Four upright brackets hold the legs of a seated robot. They are screwed down at their feet, and their heads stand free above the hips. A piece is needed that ties the heads together and covers the hip drives.

Datum: the hip axis; x backward, z up the spine, y from the middle.
- Brackets: 10 mm thick, at y ±40 and ±156. Their heads are flat at z 62, from x -72 to 72, with M4 threads at x -55 and 15.
- A raised thigh reaches about z 72 at x -100; it must not strike.
- From x 35 backward the torso hangs down to z 72, and from x 82 to z 68. Its posts begin at x 88.
- The seat's bolsters are 370 mm apart.
- Legs can push the brackets sideways when the cockpit shakes.
- It should come off toward the front, for access to the drives. Two a year.

The four heads lie in one plane, so a flat sheet joins them. Screwed down with two M4 screws a bracket, it closes each pair into a frame; without it the brackets would bend sideways as free posts more than 90 mm high.

I take 3 mm 6061-T6, laser-cut and anodised. At 326 mm it is too large for the tumbler, so its edges are brushed by hand. Its top is at z 65, 7 mm under the torso's front.

It runs from x -72 to 72, the length of the heads. Going further forward would bring it into the path of the raised thigh. Its width covers the outer brackets with 2 mm to spare and leaves 22 mm to each bolster.

The eight holes are 4.5 mm, which forgives small errors in how the brackets stand. The corners are rounded to 6 mm.

CAD program (CadQuery, mm):

```python
"""Lap cover. x and y run from the hip axis and the middle; z = 0 is the underside, which lies on the brackets' heads, 62 above the hip axis."""

import cadquery as cq

LEG_Y = 98
M4_CLEAR = 4.5


def grid(xs, ys):
    return [(x, y) for x in xs for y in ys]


SKIN_T = 3
BRACKET_T = 10
BRACKET_HEAD = (-55, 15)
LAP_X = (-72, 72)
DRIVE_L = 88
HUB_T = 9
SHIN_HALF = DRIVE_L / 2 + HUB_T

BRACKET_Y = [side * LEG_Y + way * (SHIN_HALF + BRACKET_T / 2) for side in (-1, 1) for way in (-1, 1)]

result = (
    cq.Workplane("XY")
    .box(LAP_X[1] - LAP_X[0], 2 * (BRACKET_Y[-1] + BRACKET_T / 2 + 2), SKIN_T, centered=(True, True, False))
    .edges("|Z")
    .fillet(6)
    .faces(">Z")
    .workplane(origin=(0, 0, 0))
    .pushPoints(grid(BRACKET_HEAD, BRACKET_Y))
    .hole(M4_CLEAR)
)
```
